A tap's spout swings about this part, while the shower hose screwed to it must stay still. Heights are from the face of the body's neck; minus is down.

- Neck: 25 mm seal bore, then M24 × 1 from 2.7 to 9.4 mm. Bath water arrives in a 23 mm gallery up to 11 mm; shower water in an 11 mm socket from 11 to 16 mm.
- Spout hub, −0.7 to −29.5 mm: 29 mm bore with 32 mm recesses at both ends; takes bath water at −10.3 mm, at any angle.
- Two bearing rings, 28.7 mm bore, 3.7 mm long, lower ends at −3.9 and −21.2 mm. The lower one must be held up.
- Hose: G1/2 male thread, flat seal.
- Spout load: 8.5 Nm, or 500 N on each ring.
- No leak at 25 bar, or between the two waters; 90 °C.
- 30,000 a year.

Two waters pass through one turned piece. Shower water takes the centre, a 6.5 mm bore. Bath water comes down ten 4 mm holes round it, 126 mm² together, into a waist level with the hub's port, so it reaches the spout at any angle.

The waist is the weakest section: 12.8 mm outside, 6.5 mm inside. The nipple is held in the neck above, so the lower ring bends the waist with 500 N × 11.7 mm; over 192 mm³ that is about 30 MPa, easy for CW617N brass.

O-rings above and below the waist seal the hub, one seals the neck, and one on the 10.8 mm stub keeps the waters apart. All are squeezed 20%.

A 31.7 mm flange carries the lower ring and sits hidden in the hub's recess. The hose thread starts below it.

A 12 mm hexagon socket in the hose end drives the nipple in, so no spanner marks the chrome.

The part in FreeCAD (millimetres):

```python
"""Pivot nipple."""

import math

import FreeCAD as App
import Part
from FreeCAD import Vector

G12 = 20.96
G12_CORE = 18.4
PIVOT_THREAD = 24
LEAD = 0.7
SEAL_LAND = 0.5
RECESS_Z = -23
HOSE_END = -32.5
HOSE_AF = 12
JOURNAL_D = 28.6
PIVOT_FLANGE = 31.7
SOCKET_L = 8
LOWER_RING = -21.2
PIVOT_TOP, GALLERY, NECK_SEAT = 8, 11, (25, SEAL_LAND + 2.2)
STUB_D = 10.8
STUB_BORE = 6.5
STUB_TOP = 15
STUB_GROOVE = (8.6, 12, 2)
PIVOT_OUT = [(G12_CORE, HOSE_END), (G12, HOSE_END + 1.3), (G12, RECESS_Z), (PIVOT_FLANGE, RECESS_Z), (PIVOT_FLANGE, LOWER_RING - 0.1), (JOURNAL_D, LOWER_RING - 0.1),
             (JOURNAL_D, -0.4), (JOURNAL_D - 0.3, 0), (NECK_SEAT[0] - 0.2, 0), (NECK_SEAT[0] - 0.2, 1), (PIVOT_THREAD, 1), (PIVOT_THREAD, PIVOT_TOP - LEAD),
             (PIVOT_THREAD - 2 * LEAD, PIVOT_TOP), (STUB_D, PIVOT_TOP), (STUB_D, STUB_TOP - 0.3), (STUB_D - 0.6, STUB_TOP)]
PIVOT_BORE = [(HOSE_AF, HOSE_END), (HOSE_AF, -17), (STUB_BORE, -16), (STUB_BORE, STUB_TOP)]
SWIVEL_GROOVES = [(25.8, z, 2.5) for z in (-6.9, -16.2)]
HUB_PORT_AT = -10.3
WAIST_W = 5.2
BATH_HOLE_D = 4
BATH_HOLE_R = 8.5
BATH_HOLES = 10
WAIST, PIVOT_RELIEF, HOSE_RELIEF = (12.8, HUB_PORT_AT - WAIST_W / 2, WAIST_W), (PIVOT_THREAD - 2 * LEAD, SEAL_LAND, 2), (G12_CORE, RECESS_Z - 1.5, 1.5)


def band(inner, outer, start, width):
    """A plain ring."""
    base = Vector(0, 0, start)
    return Part.makeCylinder(outer / 2, width, base).cut(Part.makeCylinder(inner / 2, width, base))


def profile(outside, bore):
    """Half section of a round piece from (diameter, z) corners; the bore is such a list."""
    points = [Vector(d / 2, 0, z) for d, z in outside + bore[::-1]]
    return Part.Face(Part.makePolygon(points + points[:1]))


def turned(outside, bore, grooves=()):
    body = profile(outside, bore).revolve(Vector(0, 0, 0), Vector(0, 0, 1), 360)
    for root, start, width in grooves:
        body = body.cut(band(root, max(outside)[0] + 1, start, width))
    return body


bath_holes = []
for i in range(BATH_HOLES):
    angle = 2 * math.pi * i / BATH_HOLES
    base = Vector(BATH_HOLE_R * math.cos(angle), BATH_HOLE_R * math.sin(angle), HUB_PORT_AT)
    bath_holes.append(Part.makeCylinder(BATH_HOLE_D / 2, GALLERY - HUB_PORT_AT, base))

socket_r = (HOSE_AF / 2 + 0.03) / math.cos(math.pi / 6)
corners = [Vector(socket_r * math.cos(i * math.pi / 3), socket_r * math.sin(i * math.pi / 3), HOSE_END) for i in range(6)]
socket = Part.Face(Part.makePolygon(corners + corners[:1])).extrude(Vector(0, 0, SOCKET_L))

result = (
    turned(PIVOT_OUT, PIVOT_BORE, [*SWIVEL_GROOVES, STUB_GROOVE, WAIST, PIVOT_RELIEF, HOSE_RELIEF])
    .cut(bath_holes)
    .cut(socket)
    .removeSplitter()
)
Part.show(result)
```
